Pressed on a bicycle's rim with up to 512 N and dragged along it with 256 N, this part does the braking, in the wet as well, and wears away in service. It sits in a steel channel 43 mm long inside with closed ends, whose sides are crimped inward after it is laid in: 12 mm wide at the widest, 10.1 mm at the lips, 4.6 mm high. On the channel's floor lies a stud head 10 mm across and 1.8 mm high. One pad serves either side of the wheel, the rider must see when it is worn out, and 400,000 are made a year.

Rubber grips a rim and wears without scoring it. This is EPDM filled with carbon black, which stands weather, compression moulded.

The foot is a dovetail, about 11.8 mm wide above its rounded lower edges and 10.6 mm at the lips. There it is wider than the crimped channel, so the lips squeeze it. At 42.8 mm long it fits between the closed ends, which take the drag at about 5 MPa.

Above the channel the pad narrows to 10.4 mm and stands 12 mm high in all. Its face, some 345 mm² between rounded edges and grooves, bears 512 / 345 = 1.5 MPa.

Two cross grooves, 3.5 mm deep, show the wear. When an evenly worn pad has lost them, the lips are still about 3.6 mm back from the rim. They run straight through and open upward, so the mould draws.

A recess of 10.2 mm clears the stud's head. The pad is the same end for end, so there is no left or right.

CAD program (CadQuery, mm):

```python
"""Pad."""

import cadquery as cq

FLAT_HEAD = 10
SHEET = 1
FOLD_R = 1
HOLDER_W = 14
HOLDER_H = 5.5
PAD_L, PAD_W, PAD_H, PAD_EDGE, GROOVE_W, GROOVE_DEEP, GROOVE_PITCH = 42.8, 10.4, 12, 0.8, 1, 3.5, 14  # a new pad; it is worn out when its grooves are gone
PAD_FOOT, PAD_WAIST = 12.2, 10.6  # dovetail that the holder's sides are crimped onto
STUD_HEAD_H = 1.8

side = [(PAD_FOOT / 2, 0), (PAD_WAIST / 2, HOLDER_H - SHEET), (PAD_W / 2, PAD_H)]
pad = (
    cq.Workplane("YZ")
    .polyline(side + [(-y, z) for y, z in reversed(side)])
    .close()
    .extrude(PAD_L / 2, both=True)
    .edges("<Z")
    .fillet(FOLD_R)
    .edges(">Z")
    .fillet(PAD_EDGE)
)
grooves = (
    cq.Workplane("XY", origin=(0, 0, PAD_H))
    .rarray(GROOVE_PITCH, 1, 2, 1)
    .rect(GROOVE_W, HOLDER_W)
    .extrude(-GROOVE_DEEP)
)
stud_head = cq.Workplane("XY").circle(FLAT_HEAD / 2 + 0.1).extrude(STUD_HEAD_H)

result = pad.cut(grooves).cut(stud_head)
```
